In a robot arm's largest joints a strain wave gear sits directly in front of the motor, and its grease must stay out of the windings. This piece closes the gear's rear and holds a sealed 35 x 47 x 7 ball bearing for the motor shaft, which pushes toward the gear with about 300 N. All distances run rearward from the rear face of the fixed toothed ring, which is 110 mm across with twelve M5 screws on a 100 mm circle. The flexing cup, 81.3 mm across, ends level with this face. Ring and cover share a bore of 110.02 mm in the gear's case. The bearing lies from 2.5 to 9.5 mm, a shaft flange 55 mm across turns at 10 mm, and the windings, 65 mm across inside, begin at 7.5 mm. Forty are needed a year.

The cover is a thin disc with a bearing collar, turned from 6061. The disc is 110 mm across and 3 mm thick, and lies flat on the toothed ring under the same twelve M5 screws, so it needs no fastening of its own. Its rim has 0.02 mm of play in the case's bore and so centres the bearing, which the 5.5 mm screw holes could not; rim and bearing seat are turned in one clamping. Inside 83.3 mm its face is cut back by 0.8 mm, because the flexing cup ends level with the ring and would rub.

The collar stands to the rear, 51.5 mm across outside, well inside the windings' 65 mm. It ends level with the bearing, 0.5 mm short of the turning flange. The bearing is pressed in from the rear against a lip with a 44 mm bore. That lip faces the thrust: 300 N over π x 47 x 1.7 mm at its root is 1.2 MPa. The seat is 0.014 mm under the bearing's 47 mm, for a light press. Together with the sealed bearing the disc keeps the grease from the windings, but only if both faces of the toothed ring get a thin film of flange sealant when it is fitted: between bare metal faces the grease's oil creeps out.

The part in CadQuery (millimetres):

```python
"""Shoulder gear cover. The toothed ring's rear face, from which the brief measures, lies at z = 29.7; rearward is -z."""

import cadquery as cq

CLEAR = {2.5: 2.9, 3: 3.4, 4: 4.5, 5: 5.5, 6: 6.6, 8: 9, 10: 11}
BEARING = {"6807": (35, 47, 7)}  # all 2RS: sealed on both sides and greased for life
TIGHT = 0.007  # on the radius of a bearing seat
HUB_COLLAR = (4, 2.5)
BOSS_RECESS = 1.5
GEAR_COVER_T = 3
NOSE_BEARING = "6807"

# The measures of the shoulder joint. z runs along the joint's axis, from the motor toward the gear.
front = 94
lip, roller_w = 4, 13
set_l, gear_d = 37.8, 81.3
spline_d, spline_r, spline_bolts = 110, 50, (12, 5, 30)

face = front - 9  # the reducer's output face
# from the front: crossed roller bearing, flexspline's boss, circular spline
roller_z = face + 0.5 - lip - roller_w
boss_z = roller_z - HUB_COLLAR[1] + BOSS_RECESS
spline_z = boss_z - set_l
input_end = spline_z - 10

_, d, width = BEARING[NOSE_BEARING]
rear, seat, r = input_end + 0.5, d / 2 - TIGHT, spline_d / 2
chamfer = 0.4

# Half the section of a round piece as (radius, z)
cover = (
    cq.Workplane("XZ")
    .polyline([
        (seat, rear + chamfer),
        (seat + chamfer, rear),
        (seat + 2.25, rear),
        (seat + 2.25, spline_z - GEAR_COVER_T),
        (r, spline_z - GEAR_COVER_T),
        (r, spline_z - chamfer),
        (r - chamfer, spline_z),
        (gear_d / 2 + 1, spline_z),
        (gear_d / 2 + 1, spline_z - 0.8),
        (seat - 1.5, spline_z - 0.8),
        (seat - 1.5, rear + width),
        (seat, rear + width),
    ])
    .close()
    .revolve(360, (0, 0), (0, 1))
)

# The toothed ring's twelve screws; the first stands at 15 degrees.
screw_holes = (
    cq.Workplane("XY", origin=(0, 0, spline_z - GEAR_COVER_T))
    .polarArray(spline_r, 180 / spline_bolts[0], 360, spline_bolts[0])
    .circle(CLEAR[spline_bolts[1]] / 2)
    .extrude(GEAR_COVER_T)
)
cover = cover.cut(screw_holes)

result = cover
```
